This is the frame of a hand-held two-finger gripper for indoor use, 800 a year; x runs across, y rearward from the line of the finger pivots, z up from the handle's foot. It carries two upright 5 mm pins at x ±20, with bearings resting at z 84.4 and a bridge plate landing at z 96.8 (M2.5 at ±39.4, 4.3; 2 mm dowels at ±42.6, 16.8); a 9 × 68 mm ball rail centred at y 57.5, seated at z 85.3, with M3 screws at y 37.5 and 77.5; trigger legs 5 mm wide at x ±7.4, y −3 to 21, sliding 27 mm rearward; the handle at z 82 (M2.5 at ±14, 42.6 and ±14, 62); and a cover (M2.5 at ±41.8, 11 and ±43.3, 61), whose front screws also clamp the 2.5 mm bridge plate and a 1.2 mm camera bracket. A main board lies at z 104.8 (M2 at ±44, 53.5 and ±37.3, 74.2). The rear wall takes two 12 mm push buttons at x ±20.5, z 92.5, a USB-C socket at x −5.5, z 103.2 and a 3.5 mm headset socket at x 6, z 102; the floor takes a 20 mm speaker at (−29, 63.5), a 4 mm microphone at (27, 73) and, at (14.2, 52.4), the way for the battery lead's plug. The fingers need a front opening 78 mm wide from z 84 to 97, a 1.7 W module hangs to z 102.3 above (28.8, 61.5), and a hard squeeze tilts the rail with 10.5 N m.

Pins, rail and dowels must keep their places to each other, and the module needs a way out for its heat, so one piece of 6061 does both. At 800 a year I mill it from plate; a die would be slow to repay, and these seats would still need cutting.

The wall is 1.2 mm. The floor is 1 mm where it only closes the box, 2 mm round the pivots and along the middle, and 3.3 mm under the rail, where the tilting load enters. A 0.8 mm shoulder sets the rail straight. Raised rings of 6.9 mm carry the bearings' inner rings and leave the outer ones free.

The trigger's legs pass through two slots 5.8 mm wide. Their ends, at y −3 and 48, stop the released trigger and limit its 27 mm of travel. A 9 mm post rises to z 101.1 and leaves 1.2 mm for a thermal pad. Inside corners of 3.25 mm suit a 6 mm cutter.

The model, in CadQuery:

```python
"""Lower housing."""

import math
import cadquery as cq

BODY_W, BODY_L, BODY_Y = 101, 112, 37.5
BODY_END_R, BODY_SIDE_R, BODY_CORNER_R = 130, 180, 41
BODY_Z, BODY_WALL = 82, 1.2
RIM_Z, RIM_FRONT_Z, RIM_SLOPE, RIM_BLEND = 107, 99.5, 12, 80
MOUTH_W, MOUTH_TOP, MOUTH_R, MOUTH_DEPTH = 78, 97, 2.2, 15
SILL_CHAMFER = 0.8  # the rounded necks of the fingers pass over it
FLOOR_Z, THIN_FLOOR_Z, KEEL_W, KEEL_NECK_W, KEEL_YS, PIVOT_PAD_D = 84, 83, 36, 26, (31, 38, 66), 14
LIP_Y = -14.7  # the bar over the mouth reaches back to here
BAY_R, POST_D, BOARD_POST_D = 3.25, 6.6, 4.4  # inside corners and screw posts
LEDGE_Z = 96.8
LEDGE = [(52, 1), (52, 19.6), (39.6, 19.6, 2.5), (38.4, 10, 3.5), (36.2, 6.5, 2.5), (36.2, 1, 2.5)]
FRONT_POST, REAR_POST = (41.8, 11), (43.3, 61)  # the cover's screws
BOARD_POSTS = [(44, 53.5), (37.3, 74.2)]
HEAT_POST, HEAT_POST_D, HEAT_POST_Z = (28.8, 61.5), 9, 101.1
BUTTON_X, BUTTON_Z, BUTTON_SEAT_Y, BUTTON_PANEL, BUTTON_PAD_X = 20.5, 92.5, 87.5, 2, 12.5
BUTTON_HOLE_D = 12.2
BUTTON_RECESS_D = 14.5
USB_AT, USB_MOUTH, USB_RECESS, USB_SINK = (-5.5, 103.2), (9.6, 3.8), (12.6, 6.6), 0.5  # USB Type-C socket, and room for the plug's body
JACK_AT, JACK_MOUTH = (6, 102), 7.5  # 3.5 mm headset socket
SPEAKER_AT, MIC_AT, GRILLE_PITCH, GRILLE_D, MIC_PORT_D = (-29, 63.5), (27, 73), 3.4, 2.5, 1.2
LEAD_SLOT_AT, LEAD_SLOT = (14.2, 52.4), (5.6, 9.2, 1.6)  # passes the battery lead's plug, JST PHR-3, 7.8 x 4.5
PIVOT_X = 20
ROOT_Z = 84.4
PIN_D = 5
COLLAR_D = 6.9
STROKE = 25
OVERTRAVEL = 2
RAIL_Y = 57.5
RAIL_Z = 85.3
RAIL_L = 68
RAIL_W = 9
RAIL_PITCH = 20
SHOULDER_W, SHOULDER_H, SHOULDER_Y = 2, 0.8, (50, 80)  # the rail is set against it
BRIDGE_T = 2.5
BRIDGE_SCREW = (39.4, 4.3)
DOWEL = (42.6, 16.8)
DOWEL_D = 2
DOWEL_DEPTH = 5.5
TRIGGER_FRONT = -3
LEG_X = 7.4
LEG_W = 5
LEG_Y = (5, 21)
LEG_R = 2.2
LEG_PLAY = 0.4
CARRIER_T = 1.2
BOARD_Z = 104.8
GRIP_BOLTS = [(14, 42.6), (14, 62)]
CLEAR, CORE, SUNK = {2: 2.2, 2.5: 2.9, 3: 3.4}, {2: 1.6, 2.5: 2.05, 3: 2.5}, {2: 4.5, 2.5: 5.6, 3: 6.7}


def sin(degrees):
    return math.sin(math.radians(degrees))


def cos(degrees):
    return math.cos(math.radians(degrees))


def tan(degrees):
    return math.tan(math.radians(degrees))


def level(z):
    return cq.Workplane("XY", origin=(0, 0, z))


def upright(y):
    return cq.Workplane("XZ", origin=(0, y, 0))


def both(*points):
    """Each point and its mirror image across the centre plane."""
    return [(side * x, *rest) for x, *rest in points for side in (1, -1)]


BODY_FRONT, BODY_REAR = BODY_Y - BODY_L / 2, BODY_Y + BODY_L / 2
TRAVEL = STROKE + OVERTRAVEL
BRIDGE_TOP = LEDGE_Z + BRIDGE_T
RAIL_SCREWS = [(0, RAIL_Y + k * RAIL_PITCH) for k in (-1, 1)]  # the carriage never uncovers the rail's middle hole
COVER_SCREW_L, COVER_SCREW_GRIP = 16, 3.7
FOOT_TOP = BRIDGE_TOP + CARRIER_T
COVER_SCREWS = [(*FRONT_POST, FOOT_TOP), (*REAR_POST, RIM_Z)]


def outline(points):
    """A polygon; a third number rounds that corner."""
    wire = cq.Wire.makePolygon([cq.Vector(p[0], p[1], 0) for p in points], close=True)
    for x, y, radius in (p for p in points if len(p) == 3):
        at = cq.Vector(x, y, 0)
        corner = min(wire.Vertices(), key=lambda v: (v.Center() - at).Length)
        wire = wire.fillet2D(radius, [corner])
    return wire


def symmetric(half):
    """A polygon from its right half."""
    return outline([*half, *[(-x, *rest) for x, *rest in half[::-1] if x]])


def span(xs, ys, radius=None):
    """A rectangle between two x and two y."""
    return outline([(x, y, radius) if radius else (x, y) for x, y in ((xs[0], ys[0]), (xs[1], ys[0]), (xs[1], ys[1]), (xs[0], ys[1]))])


def tapped(part, d, depth):
    """Blind tapped holes: the thread, and three pitches of tap drill under it."""
    return part.cboreHole(CORE[d], d, depth, depth + 3 * (d - CORE[d]))


def body_plan(inset=0.0):
    """The housing seen from above: end, side and corner arcs."""
    # the corner arc's centre, from the centres of the end and side arcs
    end, side = BODY_END_R - BODY_L / 2, BODY_SIDE_R - BODY_W / 2
    to_end, to_side = BODY_END_R - BODY_CORNER_R, BODY_SIDE_R - BODY_CORNER_R
    apart = math.hypot(end, side)
    a = math.atan2(end, -side) - math.acos((apart**2 + to_end**2 - to_side**2) / (2 * apart * to_end))
    cx, cy = to_end * math.cos(a), to_end * math.sin(a) - end
    b = math.atan2(cy, cx + side)

    r = BODY_CORNER_R - inset
    (x1, y1), (x2, y2), (x3, y3) = [(cx + r * math.cos(t), cy + r * math.sin(t)) for t in (b, (a + b) / 2, a)]
    half_w, half_l = BODY_W / 2 - inset, BODY_L / 2 - inset
    plan = (
        cq.Workplane("XY", origin=(0, BODY_Y, 0))
        .moveTo(x1, -y1)
        .threePointArc((half_w, 0), (x1, y1))
        .threePointArc((x2, y2), (x3, y3))
        .threePointArc((0, half_l), (-x3, y3))
        .threePointArc((-x2, y2), (-x1, y1))
        .threePointArc((-half_w, 0), (-x1, -y1))
        .threePointArc((-x2, -y2), (-x3, -y3))
        .threePointArc((0, -half_l), (x3, -y3))
        .threePointArc((x2, -y2), (x1, -y1))
        .close()
    )
    return cq.Sketch().face(plan.val())


def under_rim():
    """All that lies below the seam between housing and cover."""
    knee = BODY_FRONT + (RIM_Z - RIM_FRONT_Z) / tan(RIM_SLOPE)
    profile = outline([(knee - 70, 70), (130, 70), (130, RIM_Z), (knee, RIM_Z, RIM_BLEND), (knee - 70, RIM_Z - 70 * tan(RIM_SLOPE))])
    return cq.Workplane("YZ").placeSketch(cq.Sketch().face(profile)).extrude(90, both=True)


def post(x, y, d=POST_D):
    """A screw post with its web to the wall."""
    out = math.atan2((y - BODY_Y) / BODY_L**2, x / BODY_W**2)
    middle = (x + 5 * math.cos(out), y + 5 * math.sin(out), 0)
    return cq.Workplane("XY", origin=middle).slot2D(10 + d, d, math.degrees(out)).val()


def bay(z):
    """The housing's hollow from that height up."""
    shoulder = (-RAIL_W / 2 - SHOULDER_W, -RAIL_W / 2)

    # all that stands in the hollow, BAY_R larger all round
    standing = [post(*REAR_POST, POST_D + 2 * BAY_R)]
    if z < BOARD_Z:
        standing += [post(*at, BOARD_POST_D + 2 * BAY_R) for at in BOARD_POSTS]
    if z < HEAT_POST_Z:
        pad = outline([(BUTTON_PAD_X, BUTTON_SEAT_Y - BUTTON_PANEL, 1), (40, BUTTON_SEAT_Y - BUTTON_PANEL), (40, 99), (BUTTON_PAD_X, 99)])
        standing += pad.offset2D(BAY_R)
    if z < LEDGE_Z:
        standing += outline(LEDGE).offset2D(BAY_R)
    standing += [shape.mirror("YZ") for shape in standing]

    standing += span((-MOUTH_W / 2, MOUTH_W / 2), (BODY_FRONT, LIP_Y)).offset2D(BAY_R)
    if z < FLOOR_Z:
        reach, pad = PIVOT_X + PIVOT_PAD_D / 2, PIVOT_PAD_D / 2
        standing += symmetric([(reach, -pad, pad - 0.5), (reach, pad, 5)]).offset2D(BAY_R)
        keel = symmetric([(KEEL_NECK_W / 2, 0), (KEEL_NECK_W / 2, KEEL_YS[0], 4), (KEEL_W / 2, KEEL_YS[1], 4), (KEEL_W / 2, KEEL_YS[2], 4)])
        standing += keel.offset2D(BAY_R)
    if z < RAIL_Z:
        standing += span((shoulder[0], -shoulder[0]), (RAIL_Y - RAIL_L / 2 + 0.5, 99), 1).offset2D(BAY_R)

    # what is left, grown by BAY_R, has its inside corners rounded
    room = body_plan(BODY_WALL + BAY_R)
    for shape in standing:
        room = room.face(shape, mode="s")
    room = cq.Sketch().face(room.faces().val().outerWire().offset2D(BAY_R)[0])

    if z < HEAT_POST_Z:
        room = room.push([HEAT_POST]).circle(HEAT_POST_D / 2, mode="s").reset()
    if z == RAIL_Z:
        room = room.face(span(shoulder, SHOULDER_Y, 0.6), mode="s")
    if z == FLOOR_Z:
        room = room.push(both((PIVOT_X, 0))).circle(COLLAR_D / 2, mode="s").reset()
    return room


BAY_LEVELS = (THIN_FLOOR_Z, FLOOR_Z, ROOT_Z, RAIL_Z, RAIL_Z + SHOULDER_H, LEDGE_Z, HEAT_POST_Z, BOARD_Z)
GRILLE = [SPEAKER_AT] + [(SPEAKER_AT[0] + n * GRILLE_PITCH * cos(a), SPEAKER_AT[1] + n * GRILLE_PITCH * sin(a)) for n in (1, 2) for a in range(0, 360, 60 // n)]


def trigger_slots():
    """One for each of the trigger's legs. Their front ends stop the open trigger; their rear ends end the overtravel and keep the carriage on the rail."""
    half = LEG_W / 2 + LEG_PLAY
    slots = cq.Sketch()
    for x in (LEG_X, -LEG_X):
        slots = slots.face(span((x - half, x + half), (TRIGGER_FRONT, LEG_Y[1] + TRAVEL), LEG_R))
    return slots


def lead_slot():
    (x, y), (width, length, radius) = LEAD_SLOT_AT, LEAD_SLOT
    return cq.Sketch().face(span((x - width / 2, x + width / 2), (y - length / 2, y + length / 2), radius))


def mouth():
    opening = cq.Sketch().face(span((-MOUTH_W / 2, MOUTH_W / 2), (FLOOR_Z, MOUTH_TOP), MOUTH_R))
    return upright(BODY_FRONT + MOUTH_DEPTH).placeSketch(opening).extrude(MOUTH_DEPTH + 1)


def sill_chamfer():
    """What comes off the outer edge of the mouth's sill; it runs out in the mouth's corners."""
    half = MOUTH_W / 2 - SILL_CHAMFER
    sill = (
        level(BODY_Z)
        .placeSketch(body_plan())
        .extrude(FLOOR_Z + MOUTH_R - BODY_Z)
        .faces(">Z")
        .edges()
        .chamfer(SILL_CHAMFER + MOUTH_R)
    )
    opening = cq.Sketch().face(span((-half, half), (FLOOR_Z - SILL_CHAMFER, MOUTH_TOP), MOUTH_R))
    return upright(BODY_FRONT + MOUTH_DEPTH).placeSketch(opening).extrude(MOUTH_DEPTH + 1).cut(sill)


housing = level(BODY_Z).placeSketch(body_plan()).extrude(RIM_Z - BODY_Z)
for z in BAY_LEVELS:
    housing = housing.cut(level(z).placeSketch(bay(z)).extrude(RIM_Z - z))
housing = housing.intersect(under_rim()).cut(mouth()).cut(sill_chamfer())

# openings in the floor
floor_t = RAIL_Z - BODY_Z
housing = housing.cut(level(BODY_Z).placeSketch(trigger_slots()).extrude(floor_t))
housing = housing.cut(level(BODY_Z).placeSketch(lead_slot()).extrude(floor_t))
housing = (
    housing.copyWorkplane(level(BODY_Z))
    .pushPoints(GRILLE)
    .circle(GRILLE_D / 2)
    .pushPoints([MIC_AT])
    .circle(MIC_PORT_D / 2)
    .pushPoints(RAIL_SCREWS)
    .circle(1.5)
    .cutBlind(floor_t)
)
housing = (
    housing.copyWorkplane(level(ROOT_Z))
    .pushPoints(both((PIVOT_X, 0)))
    .cskHole(PIN_D, PIN_D + 2 * 0.3, 90, ROOT_Z - BODY_Z)
)
housing = (
    housing.copyWorkplane(level(FLOOR_Z))
    .pushPoints(both(*GRIP_BOLTS))
    .cskHole(CLEAR[2.5], SUNK[2.5], 90, 3)
)

# screws and dowels
for x, y, top in COVER_SCREWS:
    at = both((x, y))
    housing = housing.cut(level(BODY_Z).pushPoints(at).circle(CLEAR[2.5] / 2).extrude(RIM_Z - BODY_Z))
    housing = housing.cut(level(BODY_Z).pushPoints(at).circle(2.5).extrude(top + COVER_SCREW_GRIP - COVER_SCREW_L - BODY_Z))
housing = tapped(housing.copyWorkplane(level(LEDGE_Z)).pushPoints(both(BRIDGE_SCREW)), 2.5, 7)
housing = housing.copyWorkplane(level(LEDGE_Z)).pushPoints(both(DOWEL)).hole(DOWEL_D, DOWEL_DEPTH + 0.5)
housing = tapped(housing.copyWorkplane(level(BOARD_Z)).pushPoints(both(*BOARD_POSTS)), 2, 5.5)

# buttons and sockets in the rear wall
housing = (
    housing.copyWorkplane(upright(BUTTON_SEAT_Y - BUTTON_PANEL))
    .pushPoints(both((BUTTON_X, BUTTON_Z)))
    .circle(BUTTON_HOLE_D / 2)
    .pushPoints([USB_AT])
    .slot2D(*USB_MOUTH)
    .pushPoints([JACK_AT])
    .circle(JACK_MOUTH / 2)
    .cutBlind(-10)
)
housing = (
    housing.copyWorkplane(upright(BUTTON_SEAT_Y))
    .pushPoints(both((BUTTON_X, BUTTON_Z)))
    .circle(BUTTON_RECESS_D / 2)
    .cutBlind(-10)
)
housing = (
    housing.copyWorkplane(upright(BODY_REAR - USB_SINK))
    .pushPoints([USB_AT])
    .slot2D(*USB_RECESS)
    .cutBlind(-1)
)

result = housing
```
